All supplies of a robot arm enter through this panel at the rear of its cast base. It closes an opening 188 mm wide and 160 mm high in a face that narrows upward from 248 to 235 mm, and whose top edge lies 100 mm above the opening's centre. From that centre, M6 threads lie at ±103 mm across and ±62 mm up, and a foam gasket lies between. The panel carries a motor socket (body 112 × 36 mm, four M4 screws at 130 × 32 mm), one M40 and two M20 sockets, five M16 hose unions with 19 mm hexagons, and an M8 earth stud. It is splashed with slurry, must seal to IP65, and is needed 100 times a year.

Everything is a hole in a flat sheet, so the panel is laser-cut from S235 in one pass, tapped and painted. It measures 232 × 186 mm, which leaves the gasket a band 22 mm wide at the sides and 13 mm at top and bottom.

The thickness is 4 mm because the motor socket's M4 screws are tapped straight into it: one diameter of thread, and no loose nuts behind.

The large motor socket sits across the top, in a 114 × 38 mm cut-out. The M40 socket lies to one side below it, the hose unions to the other. The unions stand at least 28 mm apart, which leaves 6 mm between the corners of their hexagons. All bodies and lock nuts stay inside the 188 × 160 mm opening, so the panel can be fitted out on the bench and plugged in from the front.

CAD program (CadQuery, mm):

```python
"""Connector panel."""

import cadquery as cq

CLEARANCE = {3: 3.4, 4: 4.5, 5: 5.5, 6: 6.6, 8: 9, 10: 11, 12: 13.5, 16: 17.5, 20: 22, 24: 26}
DUCT_WIDTH = 236


def corners(x, y):
    return [(x, y), (-x, y), (-x, -y), (x, -y)]


PANEL_SCREWS = corners(103, 62)

PANEL_T = 4
PANEL_PORTS = {"motors": (0, 48), "spindle": (58, -12), "data": (8, -4), "signals": (-30, -4), "earth": (30, -58)}
PANEL_FITTINGS = [(-72, 4), (-72, -24), (-72, -52), (-46, -38), (-18, -38)]
INLET_SCREWS = corners(65, 16)  # heavy-duty housing, size 24 B


def panel_blank():
    return (
        cq.Workplane("XY")
        .box(DUCT_WIDTH - 4, 186, PANEL_T, centered=(True, True, False))
        .edges("|Z")
        .fillet(10)
        .faces(">Z")
        .workplane(origin=(0, 0, PANEL_T))
        .pushPoints(PANEL_SCREWS)
        .hole(CLEARANCE[6])
    )


def panel_flat():
    x, y = PANEL_PORTS["motors"]
    motors = (
        cq.Workplane("XY")
        .box(114, 38, PANEL_T, centered=(True, True, False))
        .edges("|Z")
        .fillet(2)
        .translate((x, y, 0))
    )
    return (
        panel_blank()
        .faces(">Z")
        .workplane(origin=(0, 0, PANEL_T))
        .pushPoints(PANEL_FITTINGS)
        .hole(16.4)
        .pushPoints([PANEL_PORTS["spindle"]])
        .hole(40.4)
        .pushPoints([PANEL_PORTS["data"], PANEL_PORTS["signals"]])
        .hole(20.4)
        .pushPoints([PANEL_PORTS["earth"]])
        .hole(CLEARANCE[8])
        .cut(motors)
    )


result = (
    panel_flat()
    .faces(">Z")
    .workplane(origin=(*PANEL_PORTS["motors"], PANEL_T))
    .pushPoints(INLET_SCREWS)
    .hole(4)
)
```
